Two upright plates carry a tray table above its rail carriages and pass through slots in a fixed cover. Datum: the middle of the foot's top face, y to the rear, z up.

- Foot below: 150 mm long, with M5 clearance holes at y = -60, 0 and 60.
- Table: underside at z = 98.4, M5 countersinks at y = -5, 50 and 105.
- Cover: z = 85.3 to 95.3, slot 18.7 mm wide. At the front end of travel the slot ends at y = -37, and a fixed plate stands at y = -85.
- Drive web: 19 mm thick, against the inner face at y = -55.5, with M5 threads at z = 19.3 and 54.3.
- Sensor flag on one cheek: M4 screws at y = 14 and 26, z = 64.8.
- If the table jams, the drive pushes 540 N through each cheek.
- 20 a year.

The table's middle screw sits 50 mm behind the foot's, and the cover lies between foot and table. The cheek therefore starts 150 mm long on its foot, leans back to y = 125 and ends in a neck from y = -25 to 125. The neck stays 12 mm behind the slot's end. The shoulder at z = 76.4 runs 8.9 mm under the cover.

It is milled from 12.7 mm 6061-T6 plate, which leaves 3 mm a side in the slot. The thickness comes from the M5 threads in its edges, with 3.85 mm of wall beside them. Strength is no issue: 540 N at the table, 22 mm above the shoulder, gives less than 1 MPa in the neck.

The inside corner has an 8.5 mm radius for the cutter. Both cheeks have the flag's threads, so one drawing serves either side.

The model, in build123d:

```python
"""Shuttle cheek. Its shoulder runs under the cover, and its neck in the cover's slot."""

import itertools
from build123d import *

RIGHT, BACK, UP = Vector(1, 0, 0), Vector(0, 1, 0), Vector(0, 0, 1)
DOWN = -UP
BELOW = (Align.CENTER, Align.CENTER, Align.MAX)


def pair(half, mid=0):
    return mid - half, mid + half


def row(count, pitch, mid=0):
    return tuple(mid + (k - (count - 1) / 2) * pitch for k in range(count))


def grid(*values):
    """Every point whose x, y and z are among these values."""
    return list(itertools.product(*(v if isinstance(v, tuple) else (v,) for v in values)))


T10 = 9.53
T13 = 12.7
T19 = 19.05
PITCH = {3: 0.5, 4: 0.7, 5: 0.8, 6: 1, 8: 1.25, 12: 1.75}
CORE = {3: 2.5, 4: 3.3, 5: 4.2, 6: 5, 8: 6.8, 12: 10.2}
TAP_DEPTH = {3: 8, 4: 12, 5: 14, 6: 16, 8: 20}
CLEAR = {3: 3.4, 4: 4.5, 5: 5.5, 6: 6.6, 8: 9}  # ISO 273, medium
MILL_RADIUS = 8.5  # inside corner between shoulder and neck
DECK_Z = 770
TRAY_Z = 917
AXIS_HEIGHT = 33
RAIL_HEIGHT = 28
DOG_HOLES = grid(pair(6), 18)
DOG_GAP = 2
SHUTTLE_Z = DECK_Z + AXIS_HEIGHT
SLED_Y = 380
SLED_Z = DECK_Z + RAIL_HEIGHT
SLED = (44, 150)
SLED_SCREWS = row(3, 60)
PLATE = 7.94
CHEEK_Z = SLED_Z + T13
CHEEK_HEIGHT = TRAY_Z - PLATE - CHEEK_Z
CHEEK_NECK, CHEEK_SHOULDER, CHEEK_SCREWS_Y = (-25, 125), 22, row(3, 55, 430)
WEB_Y, WEB_SCREWS = 315, (27, 62)  # the drive web's front face; heights of its screws above the drive screw's axis
SENSOR_POST = 68
SENSOR_Z = DECK_Z + SENSOR_POST + T10
SENSOR = (32, 12, 8)
SHUTTLE_DOG_Y = 400


def at(point, up=UP, x=None):
    """A place whose z points along up."""
    return Location(Plane(origin=point, z_dir=up, x_dir=x or (BACK if abs(up.X) > 0.5 else RIGHT)))


def spots(points, up=UP, x=None):
    return [at(p, up, x) for p in points]


def drill(d, depth, points=((0, 0, 0),), up=UP, lead=0):
    """Holes into the face that looks along up, with a lead-in chamfer if given."""
    with Locations(*spots(points, up)):
        Cylinder(d / 2, depth, align=BELOW, mode=Mode.SUBTRACT)
        if lead:
            Cone(d / 2, d / 2 + lead, lead, align=BELOW, mode=Mode.SUBTRACT)


def tap(m, points, up=UP, through=0):
    """Metric coarse threads: through a thickness, or blind with three pitches of core hole beyond."""
    drill(m, through or TAP_DEPTH[m], points, up)
    if not through:
        drill(CORE[m], TAP_DEPTH[m] + 3 * PITCH[m], points, up)


def clear(m, depth, points, up=UP):
    drill(CLEAR[m], depth, points, up)


foot, top, shoulder, (front, rear) = SLED[1] / 2, CHEEK_HEIGHT, CHEEK_HEIGHT - CHEEK_SHOULDER, CHEEK_NECK
with BuildPart() as cheek:
    with BuildSketch(Plane.YZ) as outline:
        Polygon((-foot, 0), (foot, 0), (rear, shoulder), (rear, top), (front, top), (front, shoulder), (-foot, shoulder), align=None)
        fillet(outline.vertices().sort_by_distance((front, shoulder))[0], MILL_RADIUS)
    extrude(amount=T13 / 2, both=True)
    tap(5, grid(0, SLED_SCREWS, 0), DOWN)
    tap(5, [(0, y - SLED_Y, top) for y in CHEEK_SCREWS_Y])
    clear(5, T13, [(T13 / 2, WEB_Y + T19 / 2 - SLED_Y, SHUTTLE_Z + z - CHEEK_Z) for z in WEB_SCREWS], RIGHT)
    tap(4, [(T13 / 2, SHUTTLE_DOG_Y + y - SLED_Y, SENSOR_Z + SENSOR[2] + DOG_GAP + z - CHEEK_Z) for y, z in DOG_HOLES], RIGHT, T13)

result = cheek.part
```
